Main body of a fanless 1 kW servo motor. It holds the stator, joins both end shields and sheds most of about 155 W into 40 °C air. Lengths run back from the front joint face.

- Stator: 59.9 mm diameter, from 24.5 to 114.5 mm, glued in; 9 N m peak.
- Front shield: spigot 58.95 x 7 mm with O-ring; M4 screws at (±16, ±30.2), entering 7 mm; 3 mm dowel at (10, -31.5).
- Rear shield at 146.5 mm: spigot 60.95 x 6 mm with O-ring; M4 screws at 45° on a 75 mm circle, entering 9.5 mm; 3 mm dowel at (16, -30.2).
- Power receptacle: 26 mm square foot, 35 mm above the axis, centred at 127.5 mm; M2.5 screws on a 19.8 mm square. Three leads and an M3 earth screw lie within its 16 mm throat.
- M5 mounting screws, 30 mm long with their 8.5 mm heads, enter the front shield from behind on the 75 mm circle.
- Room: 70 mm square. Sealed to IP65.
- 1,200 a year.

Heat, a long constant bore and screws at the corners all suit one constant section, so I extrude it in 6063-T6, then saw, bore and paint it. The bore, the threads, both joint faces and the earth screw's seat are masked and stay bare: the shields are earthed through those faces.

- The 66 mm tube leaves 3 mm round the 60 mm stator bore. Seven fins a side reach out to 70 mm.
- The fins don't shed most of the 155 W. At 110 °C in still air, 0.064 m² of surface gives off about 33 W by convection and its 0.041 m² envelope 25 W by radiation, 58 W in all. So I tie the motor's 1 kW rating to its mounting: a metal plate or machine frame that draws the other 97 W through the front shield and keeps that shield's mounting face at 65 °C or less. On the way there, 97 W loses about 30 K along the 69.5 mm of housing from the stator's middle (1,130 mm² at 200 W/m K), 10 K at the bare joint (980 mm², taken at 10,000 W/m² K) and 5 K in the shield: 110 - 45 = 65 °C. On a hotter mounting the motor must run below its rating. I ask the rating plate's designer to add the line "1 kW: flange max. 65 °C".
- Platforms 40 mm wide, top and bottom, take the front screws. The upper one also seats the receptacle.
- Open ports at the corners come with the extrusion at 3.3 mm, the tapping size for M4. Only their rear 11 mm is threaded.
- The port ribs are milled off for the first 32.5 mm, which lets the 30 mm mounting screws in. Their heads clear the tube by 0.25 mm.
- The bore steps from 59 to 60 to 61 mm. The stator enters from behind and stops on the first step. Tapered mouths ease the O-rings in.
- Receptacle threads are blind, so they don't open the sealed room.

The part in CadQuery (millimetres):

```python
"""Housing."""

from math import cos, radians, sin, tan
import cadquery as cq

SQUARE = 70
CORNERS = (45, 135, 225, 315)
PITCH = {2.5: 0.45, 3: 0.5, 4: 0.7}
DOWEL_D, DOWEL_L = 3, 8  # clocks each shield
DOWEL_HOLE = DOWEL_L / 2 + 0.5
DOWEL_TIGHT = DOWEL_D - 0.02
FLANGE_T = 13.5
BOLT_CIRCLE = 75
FRONT_SCREW_AT = (16, 30.2)
FRONT_DOWEL_AT = (10, -31.5)
HOUSING_L, TUBE_D, PLATFORM_W = 146.5, 66, 40  # a like platform lies beneath
# The whole housing sheds 58 of 155 W: the 1 kW rating needs the front shield's mounting face at 65 C or less
MIDDLE_FIN_T, FIN_T, FIN_FIRST, FIN_PITCH, FINS, FIN_R = 4, 1.5, 7.25, 6, 3, 0.5
PORT_BOSS_D, PORT_STEM_W, PORT_SLIT = 7.4, 4.4, 2
LIP_FACE, LIP_TIP, LIP_T = 28, 32, 1.7
RELIEF_L = 32.5  # room for the mounting screws
FRONT_BORE, STATOR_BORE, REAR_BORE, REAR_BORE_L = 59, 60, 61, 8
BORE_LEAD, BORE_LEAD_L = 0.5, 1.2  # eases the O-rings in
FRONT_THREAD = 8.5
PORT_THREAD = 11
REAR_DOWEL_AT = (16, -30.2)
STACK_X = 38
POWER_X = 141
FOOT_PITCH = 19.8
FOOT_THREAD = 4.5
POWER_OPENING_D, POWER_OPENING_X = 7.6, POWER_X + 4
EARTH_X = POWER_X - 4.5


def polar(r, angle):
    return r * cos(radians(angle)), r * sin(radians(angle))


def four(x, y):
    return [(x, y), (-x, y), (-x, -y), (x, -y)]


def foot_screws(centre):
    """A receptacle's screws: across the axis, and along it."""
    return [(across, centre + along) for across, along in four(FOOT_PITCH / 2, FOOT_PITCH / 2)]


def tap_drill(d, thread):
    """Diameter and depth of the hole under a blind thread."""
    return d - PITCH[d], thread + 1.6 * PITCH[d]


CORNER_HOLES = [polar(BOLT_CIRCLE / 2, a) for a in CORNERS]
FRONT_SCREWS = four(*FRONT_SCREW_AT)


def turned(points):
    """A round piece, from its half section's (radius, z) points."""
    return cq.Workplane("XZ").polyline(points).close().revolve(360, (0, 0, 0), (0, 1, 0))


def blind_hole(d, depth, thread_d=None, thread=0):
    """What a drill, and a tap after it, take out below z = 0."""
    point = [(d / 2, -depth), (0, -depth - d / 2 * tan(radians(20)))]
    mouth = [(thread_d / 2, 0), (thread_d / 2, -thread), (d / 2, -thread)] if thread else [(d / 2, 0)]
    return turned([(0, 0), *mouth, *point])


def tapped_hole(d, thread):
    return blind_hole(*tap_drill(d, thread), d, thread)


def dowel_hole(d):
    return blind_hole(d, DOWEL_HOLE + 1)


def from_below(points, z):
    return [cq.Location((x, y, z), (1, 0, 0), 180) for x, y in points]


def from_above(points, z):
    return [cq.Location((x, y, z)) for x, y in points]


def from_top(points):
    """Places on the flat top, whose normal is the piece's +y."""
    return [cq.Location((x, SQUARE / 2, z), (1, 0, 0), -90) for x, z in points]


def at(places, hole):
    """The same hole at each place."""
    return cq.Workplane("XY").pushPoints(places).eachpoint(lambda place: hole.val().moved(place), True)


def rounded_bar(width, height, length):
    return cq.Workplane("XY").rect(width, height).extrude(length).edges("|Z").fillet(FIN_R)


def finned_tube(length):
    """The extruded tube with its platforms and fins, without its bore."""
    tube = (
        cq.Workplane("XY")
        .circle(TUBE_D / 2)
        .extrude(length)
        .union(rounded_bar(PLATFORM_W, SQUARE, length))
        .union(rounded_bar(SQUARE, MIDDLE_FIN_T, length))
    )
    fin = rounded_bar(SQUARE, FIN_T, length)
    for side in (1, -1):
        for k in range(FINS):
            tube = tube.union(fin.translate((0, side * (FIN_FIRST + k * FIN_PITCH), 0)))
    return tube


def port_rib(length):
    """An open screw port on its stem, with an upright and a level lip."""
    r, lip = BOLT_CIRCLE / 2, LIP_TIP - BOLT_CIRCLE / 2 * cos(radians(45))
    boss = cq.Workplane("XY").center(r, 0).circle(PORT_BOSS_D / 2).extrude(length)
    stem = cq.Workplane("XY").center(r - PORT_BOSS_D / 2, 0).rect(PORT_BOSS_D, PORT_STEM_W).extrude(length)
    port = cq.Workplane("XY").center(r, 0).circle((4 - PITCH[4]) / 2).extrude(length)
    slit = cq.Workplane("XY").center(r + lip / 2, 0).rect(lip, PORT_SLIT).extrude(length)
    upright = rounded_bar(LIP_T, lip, length).translate((LIP_FACE - LIP_T / 2, LIP_TIP - lip / 2, 0))
    level = rounded_bar(lip, LIP_T, length).translate((LIP_TIP - lip / 2, LIP_FACE - LIP_T / 2, 0))
    corner = cq.Workplane("XY").center(LIP_FACE, LIP_FACE).rect(lip, lip, centered=False).extrude(length)
    return (
        boss.union(stem)
        .rotate((0, 0, 0), (0, 0, 1), CORNERS[0])
        .union(upright)
        .union(level)
        .cut(corner)
        .cut(port.union(slit).rotate((0, 0, 0), (0, 0, 1), CORNERS[0]))
    )


HOUSING_BORE = [
    (FRONT_BORE / 2 + BORE_LEAD, 0), (FRONT_BORE / 2, BORE_LEAD_L),
    (FRONT_BORE / 2, STACK_X - FLANGE_T), (STATOR_BORE / 2, STACK_X - FLANGE_T),
    (STATOR_BORE / 2, HOUSING_L - REAR_BORE_L - BORE_LEAD_L), (REAR_BORE / 2, HOUSING_L - REAR_BORE_L),
    (REAR_BORE / 2, HOUSING_L - BORE_LEAD_L), (REAR_BORE / 2 + BORE_LEAD, HOUSING_L),
]

housing = finned_tube(HOUSING_L)
rib = port_rib(HOUSING_L - RELIEF_L).translate((0, 0, RELIEF_L))
for a in CORNERS:
    housing = housing.union(rib.rotate((0, 0, 0), (0, 0, 1), a - CORNERS[0]))

rear = cq.Workplane("XY", origin=(0, 0, HOUSING_L))
top = cq.Workplane("XZ", origin=(0, SQUARE / 2, 0))
housing = (
    housing.cut(turned([(0, 0), *HOUSING_BORE, (0, HOUSING_L)]))
    .cut(at(from_below(FRONT_SCREWS, 0), tapped_hole(4, FRONT_THREAD)))
    .cut(rear.pushPoints(CORNER_HOLES).circle(4 / 2).extrude(-PORT_THREAD))
    .cut(at(from_below([FRONT_DOWEL_AT], 0) + from_above([REAR_DOWEL_AT], HOUSING_L), dowel_hole(DOWEL_TIGHT)))
    .cut(top.pushPoints([(0, POWER_OPENING_X - FLANGE_T)]).circle(POWER_OPENING_D / 2).extrude(SQUARE / 4))
    .cut(top.pushPoints([(0, EARTH_X - FLANGE_T)]).circle(3 / 2).extrude(SQUARE / 4))
    .cut(at(from_top(foot_screws(POWER_X - FLANGE_T)), tapped_hole(2.5, FOOT_THREAD)))
)

result = housing
```
